Two tubing ports in the top cover of a bench plate reader stay unused on most machines. Please design the plug that closes one.

The port is a plain 8 mm hole through a plastic wall 4 mm thick. It lies in the flat floor of a recess 2 mm deep and 26 mm wide, and the second port is 28 mm away. Midway between the two, one of the cover's screws sits in a round well, 9.9 mm across at the recess floor. The plug must keep out dust and room light, and must not work loose when the cover is wiped with 70% ethanol. A user pulls it out with two fingers and no tool, and pushes it back the same way; about 6 N feels right. Nothing may stand more than 7 mm above the recess floor, where the cover's rims end. We need 1,200 a year.

The plug has to seal, hold by friction and come out by hand. An O-ring on a stem does all three.

At 1,200 a year it is turned from acetal rod, which stands ethanol and slides well. The rod must be pigmented and opaque: natural acetal is translucent, and the stem would lead room light in. The stem is 7.8 mm in the 8 mm hole. Its groove has a floor of 5.5 mm for a 5.5 x 1.5 ring. The space left is (8 - 5.5) / 2 = 1.25 mm, so the ring is squeezed by 0.25 mm, or 17%. The groove lies 1 to 3 mm below the flange, inside the 4 mm wall. The stem runs on to 10 mm and is chamfered, so it guides the plug before the ring bites.

The flange is 17 mm across, which leaves 11 mm between neighbours, and 2 mm thick, so its top lies level with the recess's rim. The screw's well takes 9.9 mm of those 11, so each flange clears it by (11 - 9.9) / 2 = 0.55 mm and must not grow. A knob 6 mm across and 3 mm high gives the fingers a hold. The total is 5 mm above the recess floor. The pull is to be tested.

The part in OpenSCAD (millimetres):

```openscad
// Port plug.

$fn = 96;

PORT_D = 8;
PORT_SINK = 2;
PLUG = [17, 6, 10, 3];  // across flange and knob; length of stem and knob
PLUG_RING = [5.5, 1.5, -2];  // O-ring on its stem: bore, cord, height
STEM_D = PORT_D - 0.2;
GROOVE = 2;  // width of the O-ring's groove
CHAMFER = 0.5;

module port_plug() {
    top = PORT_SINK + PLUG[3];
    rotate_extrude()
        polygon([
            // stem
            [0, -PLUG[2]],
            [STEM_D / 2 - CHAMFER, -PLUG[2]],
            [STEM_D / 2, -PLUG[2] + CHAMFER],
            // O-ring groove
            [STEM_D / 2, PLUG_RING[2] - GROOVE / 2],
            [PLUG_RING[0] / 2, PLUG_RING[2] - GROOVE / 2],
            [PLUG_RING[0] / 2, PLUG_RING[2] + GROOVE / 2],
            [STEM_D / 2, PLUG_RING[2] + GROOVE / 2],
            // flange
            [STEM_D / 2, 0],
            [PLUG[0] / 2, 0],
            [PLUG[0] / 2, PORT_SINK],
            // knob
            [PLUG[1] / 2, PORT_SINK],
            [PLUG[1] / 2, top - CHAMFER],
            [PLUG[1] / 2 - CHAMFER, top],
            [0, top]
        ]);
}

port_plug();
```
